- Forms the star point of a three-phase motor winding: it connects the last wire end of each phase.
- Three wire ends, 0.7 mm thick, stand square to its plane at radius 37.0 from the motor axis, at 124.5°, 154.5° and 184.5°.
- An insulating wall stands outside at radius 38.7. Along this arc, other conductors in the same plane come out to radius 34.6.
- Each wire carries 4.4 A lasting and 15.5 A at peak.
- Soldered, then buried in resin; class F heat.
- One a motor, 20,000 a year.

All three ends lie on one circle, so a flat arc about the motor axis joins them and stays clear of its neighbours.

Copper strip of 0.7 mm, stamped and tinned, gives the arc and its three eyes in one piece. No joint is needed beyond the three solder points.

- Width 1.2 mm: the section of 0.84 mm² is about twice that of the wire. No part of the bridge carries more than one phase's current.
- Eyes 2.4 mm across reach from radius 35.8 to 38.2. That leaves 0.5 mm to the outer wall and 1.2 mm to the conductors inside.
- Holes of 0.9 mm slip over all three wires together and leave a 0.1 mm ring for solder.
- Fillets of 0.6 mm ease the necks.

The part in CadQuery (millimetres):

```python
"""Star bridge."""

import math

import cadquery as cq

SLOTS = 12
TOOTH_W = 7
SLOT_ANGLE = 360 / SLOTS
LINER_T = 0.5
WIRE_D, WIRE_PITCH, LAYERS, LAYER_TURNS = 0.7, 0.8, 4, 8  # 128 turns a phase: 46 V per 1000 rpm cold, 0.7 Nm/A hot
COIL_R0 = 29.9
TAIL_OUT = 6.5
FINISH = 1
CAP_R = TOOTH_W / 2 + LINER_T
LINK_T = 0.7
LINK_W = 1.2
EYE_D = 2.4
EYE_HOLE = 0.9
STAR_COILS = (4, 5, 6)


def coil_passes():
    """(y, z) of each pass along the tooth, in layers that run out and in again."""
    passes = []
    for layer in range(LAYERS):
        steps = range(2 * LAYER_TURNS)[::(-1) ** layer]
        passes += [((-1) ** k * (CAP_R + WIRE_D / 2 + layer * WIRE_PITCH), (WIRE_D + step * WIRE_PITCH) / 2) for k, step in enumerate(steps)]
    return passes


def coil_tails():
    """(y, z) of the wire's start and of its finish."""
    first, *_, last = coil_passes()
    return (first[0], first[1] - WIRE_PITCH), (last[0], TAIL_OUT)


def tail_at(k, end):
    """Where an end of coil k stands in the motor."""
    across, out = coil_tails()[end]
    r = math.hypot(COIL_R0 + out, across)
    a = math.atan2(across, COIL_R0 + out) + math.radians((k + 0.5) * SLOT_ANGLE)
    return r * math.cos(a), r * math.sin(a)


def star_eyes():
    return [tail_at(k, FINISH) for k in STAR_COILS]


eyes = star_eyes()
arc_r = math.hypot(*eyes[0])  # the eyes stand on a circle about the motor's axis
inner, outer = (
    [(x * r / arc_r, y * r / arc_r) for x, y in eyes]
    for r in (arc_r - LINK_W / 2, arc_r + LINK_W / 2)
)


def is_neck(edge):
    """Whether an upright edge stands where the strap's side meets an eye."""
    c = edge.Center()
    return abs(abs(math.hypot(c.x, c.y) - arc_r) - LINK_W / 2) < 1e-3


strap = (
    cq.Workplane("XY")
    .moveTo(*inner[0])
    .threePointArc(inner[1], inner[2])
    .lineTo(*outer[2])
    .threePointArc(outer[1], outer[0])
    .close()
    .extrude(LINK_T)
)

result = (
    strap
    .union(cq.Workplane("XY").pushPoints(eyes).circle(EYE_D / 2).extrude(LINK_T))
    .edges("|Z")
    .filter(is_neck)
    .fillet(0.6)
    .cut(cq.Workplane("XY").pushPoints(eyes).circle(EYE_HOLE / 2).extrude(LINK_T))
)
```
